- Joins two coils of one phase in a servo motor.
- Datum: motor axis. The link lies flat in one plane.
- Wire ends, 0.7 mm, stand square to that plane: one at radius 37.0 and 4.5°, the other at radius 29.8 and -66.6°. Both are soldered.
- Nine of these links lie in the same plane, each turned 30° from the next. At least 1 mm of insulation must stay between them.
- Current: 4.4 A lasting, 15.5 A for short peaks.
- Potted in resin, class F.
- 180,000 a year.

Two eyes at different radii let nine equal links nest like a spiral, with no crossings and no second layer. The arc therefore passes midway at radius 33.4, halfway between the two ends.

I stamp it from 0.7 mm copper strip and tin it for soldering. At this number a die makes each link in one stroke, already curved, where bent wire would need forming and two separate eyes.

- The strap is 1.2 mm wide. Its 0.84 mm² is more than twice the wire's 0.38, so the link runs cooler than the coil: 4.4 / 0.84 = 5.2 A/mm².
- The eyes are 2.4 mm across with 0.9 mm holes, 0.2 mm over the wire, which lets solder draw in.
- The necks have 0.6 mm fillets.
- Between an eye and the next link about 1.2 mm stays free.

The part in build123d (millimetres):

```python
"""Coil link."""

from build123d import *

SLOTS = 12
TOOTH_W = 7
SLOT_ANGLE = 360 / SLOTS
LINER_T = 0.5
WIRE_D, WIRE_PITCH, LAYERS, LAYER_TURNS = 0.7, 0.8, 4, 8  # 128 turns a phase: 46 V per 1000 rpm cold, 0.7 Nm/A hot
COIL_R0 = 29.9
TAIL_OUT = 6.5
START, FINISH = 0, 1
CAP_R = TOOTH_W / 2 + LINER_T
LINK_T = 0.7
LINK_W = 1.2
LINK_MID_R = 33.4
EYE_D = 2.4
EYE_HOLE = 0.9


def coil_passes():
    """(y, z) of each pass along the tooth, in layers that run out and in again."""
    passes = []
    for layer in range(LAYERS):
        steps = range(2 * LAYER_TURNS)[::(-1) ** layer]
        passes += [((-1) ** k * (CAP_R + WIRE_D / 2 + layer * WIRE_PITCH), (WIRE_D + step * WIRE_PITCH) / 2) for k, step in enumerate(steps)]
    return passes


def coil_tails():
    """(y, z) of the wire's start and of its finish."""
    first, *_, last = coil_passes()
    return (first[0], first[1] - WIRE_PITCH), (last[0], TAIL_OUT)


def tail_at(k, end):
    """Where an end of coil k stands in the motor."""
    across, out = coil_tails()[end]
    return Vector(COIL_R0 + out, across).rotate(Axis.Z, (k + 0.5) * SLOT_ANGLE)


def strap_outline(arc, eyes, grow=0):
    """A flat conductor along an arc through three points, with an eye on each wire's end."""
    with BuildSketch() as s:
        SlotArc(Edge.make_three_point_arc(*arc), LINK_W + 2 * grow)
        with Locations(*eyes):
            Circle(EYE_D / 2 + grow)
        necks = [v for v in s.vertices() if any(e.radius > EYE_D for e in s.edges() if any(v == w for w in e.vertices()))]
        fillet(necks, 0.6 - grow)
    return s.sketch


def link_eyes():
    """A link runs inward from the finish of coil 0 to the start of the third coil before it."""
    return [tail_at(0, FINISH), tail_at(-3, START)]


def link_outline(grow=0):
    finish, start = link_eyes()
    middle = (finish.normalized() + start.normalized()).normalized() * LINK_MID_R
    return strap_outline((finish, middle, start), (finish, start), grow)


outline = link_outline()
eyes = link_eyes()

with BuildPart() as p:
    with BuildSketch():
        add(outline)
        with Locations(*eyes):
            Circle(EYE_HOLE / 2, mode=Mode.SUBTRACT)
    extrude(amount=LINK_T)

result = p.part
```
